- Output gear of a pan or tilt joint; one design for both, 400 a year. Peak 48 N·m, no backlash allowed.
- Datum: end face of the bearing's inner ring (80 to 86.5 mm), on the axis.
- Spindle: 60 mm bore, ending 0.6 below; six M5 on 70 mm from 30°; 4 mm dowel at 60°.
- Fixed ring below: 94 to 123 mm, top at 6.
- Pinion: 15 teeth, module 1, helix 15° right-hand, shift +0.3, centres 100.94, teeth from 6 to 20.
- Second toothed ring, bore 154, at height 13. Radius 84: springs 6 × 16 (19.5 free, 84 N each as fitted) at 0/120/240°, M4 shoulder screws at 60/180/300°, setting pin at 30°.
- Encoder ring 80 × 106 at height 10; three M3 on 92 mm.
- Pan stop: 6.9 mm guide, 28° between its end centres, radius 68, moving ±30° about 90°.
- Tilt stop: radius 69, M5 at -145/-90/-35°, dowels at -137/-43°.

The springs press the two halves against opposite flanks of the pinion with 3 × 84 N × 0.084 m = 21 N·m, and in one direction this half carries that on top of the peak torque. This puts (48 + 21) / 0.0932 = 740 N on its teeth, which are only 6 mm wide. So the wheel is tempered 42CrMo4, turned, hobbed to 180 teeth, and induction hardened at the teeth. It is hobbed pinned to its second ring, so that both halves' teeth line up.

A ground spigot centres it in the spindle. Its hub bears on the inner ring, so the six screws also clamp the bearings. Between hub and rim the web is 4 mm thick, but 3 mm under the encoder ring, with eight 18 mm holes to lighten it.

A ground register, 153.88 mm across and 3 mm high, guides the second ring. Half-depth pockets hold the springs, 22 mm long so that they can be laid in free.

As drawn, the part misses the brief at peak torque. In the direction that loads the second ring, the springs hold the mesh shut only up to 21 N·m; above that they yield, and the backlash opens. Both halves need three more pockets, at 90/210/330°, for six springs of 96 N each (20 mm free): 6 × 96 N × 0.084 m = 48 N·m. This half's teeth then carry up to (48 + 48) / 0.0932 = 1030 N, and the pinion's bearings must be sized for the higher preload.

The curved slot for the pan stop spans 88°, which is 28° of guide and 60° of travel. Each wheel carries the holes for both stops, so there is one part to make and stock.

The part in build123d (millimetres):

```python
"""Wheel. The fast half of the split output wheel; it also clamps the bearings' inner rings. Both halves are hobbed as a pinned pair, and stay together; their teeth are hardened.
The brief's datum, the end face of the bearing's inner ring, lies at z = 68 (HUB_L)."""

import math
from build123d import *

BEARING_W = 10
LIP_W = 4
SPACER_L = 44
HUB_L = LIP_W + 2 * BEARING_W + SPACER_L
COLLAR_D = 87
SPINDLE_BORE = 60
SPINDLE_PCD = 70
SPIGOT_PLAY = 0.04
REGISTER_PLAY = 0.12
SPIGOT_L = 4
MODULE = 1
HELIX = 15
SHIFT = 0.3
BACKLASH = 0.08
WHEEL_TEETH = 180
WHEEL_W = 75
WEB_T = 4
FACE_W = 6
REGISTER_D = 154
REGISTER_H = 3
MESH_W = WHEEL_W + FACE_W
WEB_HOLES, WEB_HOLE_R, WEB_HOLE_D = (-16, 6, 28, 152, 174, 196, 246, 294), 64, 18
SPRING_R = 84
SPRING_D = 6
SPRING_L = 16
SPRING_ANGLES = (0, 120, 240)
KEEPER_ANGLES = (60, 180, 300)
SPRING_BED_W, SPRING_BED_L = 7, 22  # takes the spring at its free length
SETTING_ANGLE = 30
SETTING_D = 5
SETTING_SEAT = 2.2
PARK_R, PARK_ANGLE = 70, 260  # where that pin is kept
SCALE_OD = 106
SCALE_PCD = 92
SCALE_W = 78
LUG_AT = -90
LUG_PIN_R, LUG_SCREW_ANGLES, LUG_DOWEL_ANGLES = 69, (-55, 0, 55), (-47, 47)
DOG_AT = 90
DOG_R = 68
DOG_ARC = 28
DOG_TRAVEL = 30
DOG_SLOT = 7
THREAD = {2.5: (0.45, 2.9), 3: (0.5, 3.4), 4: (0.7, 4.5), 5: (0.8, 5.5), 6: (1, 6.6)}
DOWN = (Align.CENTER, Align.CENTER, Align.MAX)


def polar(radius, angles):
    return [(radius * math.cos(math.radians(a)), radius * math.sin(math.radians(a))) for a in angles]


def circle_of(diameter, count, start=0):
    return polar(diameter / 2, [start + k * 360 / count for k in range(count)])


def on_top(z, points):
    return [Pos(x, y, z) for x, y in points]


def underneath(z, points):
    return [Pos(x, y, z) * Rot(X=180) for x, y in points]


def drilled(places, d, depth):
    with Locations(*places):
        Cylinder(d / 2, depth, align=DOWN, mode=Mode.SUBTRACT)


def turned(points, axis=Axis.Z, plane=Plane.XZ, mode=Mode.ADD):
    """Revolves a section of (radius, height) corners; a third number chamfers that corner."""
    with BuildSketch(plane) as section:
        Polygon(*chamfered(points), align=None)
    revolve(section.sketch, axis, mode=mode)


def chamfered(points):
    corners = []
    for before, (r, z, *size), after in zip(points[-1:] + points[:-1], points, points[1:] + points[:1]):
        for other in (before, after) if size else ():
            length = math.dist((r, z), other[:2])
            corners.append((r + (other[0] - r) * size[0] / length, z + (other[1] - z) * size[0] / length))
        corners += [] if size else [(r, z)]
    return corners


SPINDLE_SCREWS, SPINDLE_DOWEL = circle_of(SPINDLE_PCD, 6, 30), polar(SPINDLE_PCD / 2, [60])
SPRING_SPOTS = [Rot(Z=angle) * Pos(SPRING_R, 0) for angle in SPRING_ANGLES]
KEEPERS, SCALE_SCREWS = polar(SPRING_R, KEEPER_ANGLES), circle_of(SCALE_PCD, 3)
SETTING_HOLE, PARK_HOLE = polar(SPRING_R, [SETTING_ANGLE]), polar(PARK_R, [PARK_ANGLE])
LUG_SCREWS, LUG_DOWELS = (polar(LUG_PIN_R, [LUG_AT + a for a in angles]) for angles in (LUG_SCREW_ANGLES, LUG_DOWEL_ANGLES))


def pitch_radius(teeth):
    return MODULE * teeth / 2 / math.cos(math.radians(HELIX))


def tip_radius(teeth, shift):
    return pitch_radius(teeth) + MODULE * (1 + shift)


def helical(teeth, shift, hand, low, high, phase=0):
    """Involute teeth of 20 degrees; at the height of the mesh, a tooth stands phase pitches from +x."""
    r, tip = pitch_radius(teeth), tip_radius(teeth, shift)
    root, pressure = tip - 2.25 * MODULE, math.atan(math.tan(math.radians(20)) / math.cos(math.radians(HELIX)))
    base, involute = r * math.cos(pressure), lambda a: math.tan(a) - a
    thick = (math.pi / 2 + 2 * shift * math.tan(math.radians(20)) - BACKLASH / MODULE) / teeth
    half = lambda at: math.degrees(thick + involute(pressure) - involute(math.acos(min(base / at, 1))))
    twist = hand * math.degrees(math.tan(math.radians(HELIX)) / r)
    edges = []
    for k in range(teeth):
        middle = (k + phase) * 360 / teeth + twist * (low - MESH_W)
        rising, falling = ([(*polar(at, [middle + side * half(at)])[0], low) for at in (root, (root + tip) / 2, tip)] for side in (-1, 1))
        edges += [Edge.make_three_point_arc(*rising), Edge.make_line(rising[2], falling[2]), Edge.make_three_point_arc(*falling[::-1]),
                  Edge.make_line(falling[0], (*polar(root, [middle + 360 / teeth - half(root)])[0], low))]
    return Solid.extrude_linear_with_rotation(Face(Wire(edges)), (0, 0, low), (0, 0, high - low), twist * (high - low))


def wheel_section(stock=0):
    """stock: left on spigot and register for grinding."""
    tip, register, web, top = tip_radius(WHEEL_TEETH, -SHIFT), (REGISTER_D - REGISTER_PLAY) / 2, WHEEL_W + WEB_T, MESH_W + REGISTER_H
    bore, spigot, hub = SPINDLE_BORE / 2 - 3, (SPINDLE_BORE - SPIGOT_PLAY) / 2, (COLLAR_D - 1) / 2
    return [(bore, HUB_L - SPIGOT_L), (spigot + stock, HUB_L - SPIGOT_L, 0.5 + stock), (spigot + stock, HUB_L), (hub, HUB_L, 0.3), (hub, WHEEL_W), (tip, WHEEL_W), (tip, MESH_W),
            (register + stock, MESH_W), (register + stock, top, 0.5 + stock), (register - 2.5, top), (register - 2.5, web), (SCALE_OD / 2 + 0.05, web), (SCALE_OD / 2 + 0.05, SCALE_W), (bore, SCALE_W, 0.5)]


def spring_pocket(way):
    """Half a spring's bed: square at the end that the spring pushes on, free at the other."""
    with BuildSketch() as pocket:
        with Locations((0, way * (SPRING_L / 2 - 1.7))):
            SlotOverall(SPRING_D + 4, 3.4)
        with Locations((0, way * (SPRING_L - SPRING_BED_L - 0.1) / 2)):
            SlotOverall(SPRING_BED_L, SPRING_BED_W, rotation=90)
    return pocket.sketch


def spring_pockets(way):
    with BuildSketch(Plane.XY.offset(MESH_W)) as pockets:
        with Locations(*SPRING_SPOTS):
            add(spring_pocket(way))
    return pockets.sketch


POCKET_SINK = SPRING_D / 2 + 0.2


def dog_arc(angle, width, middle=0):
    """A curved slot on the circle of the stop dog's track."""
    with BuildSketch() as slot:
        SlotArc(Edge.make_three_point_arc(*polar(DOG_R, (middle - angle / 2, middle, middle + angle / 2))), width)
    return slot.sketch


def dog_track():
    return dog_arc(DOG_ARC + 2 * DOG_TRAVEL, DOG_SLOT, DOG_AT)


tip = tip_radius(WHEEL_TEETH, -SHIFT)
with BuildPart() as wheel:
    turned([(tip - 3 if r == tip else r, *rest) for r, *rest in wheel_section()])
    drilled(on_top(SCALE_W, SPINDLE_SCREWS), THREAD[5][1], 15)
    drilled(underneath(HUB_L, SPINDLE_DOWEL), 4.1, SCALE_W - HUB_L)
    drilled(on_top(SCALE_W, SCALE_SCREWS), 3, SCALE_W - WHEEL_W)
    drilled(on_top(MESH_W, polar(WEB_HOLE_R, WEB_HOLES)), WEB_HOLE_D, FACE_W)
    drilled(on_top(MESH_W, LUG_SCREWS), THREAD[5][1], FACE_W)
    drilled(on_top(MESH_W, LUG_DOWELS), 4.1, FACE_W)
    drilled(on_top(MESH_W, KEEPERS + SETTING_HOLE + PARK_HOLE), 4, FACE_W)
    drilled(on_top(MESH_W, SETTING_HOLE), SETTING_D - 0.2, SETTING_SEAT + 0.6)
    drilled(on_top(MESH_W, SETTING_HOLE), SETTING_D, SETTING_SEAT)
    extrude(spring_pockets(1), -POCKET_SINK, mode=Mode.SUBTRACT)
    with BuildSketch(Plane.XY.offset(WHEEL_W)):
        add(dog_track())
    extrude(amount=WEB_T, mode=Mode.SUBTRACT)
    with BuildPart():
        add(helical(WHEEL_TEETH, -SHIFT, -1, WHEEL_W, MESH_W))
        drilled(on_top(MESH_W, [(0, 0)]), 2 * (tip - 3), FACE_W)

result = wheel.part
```
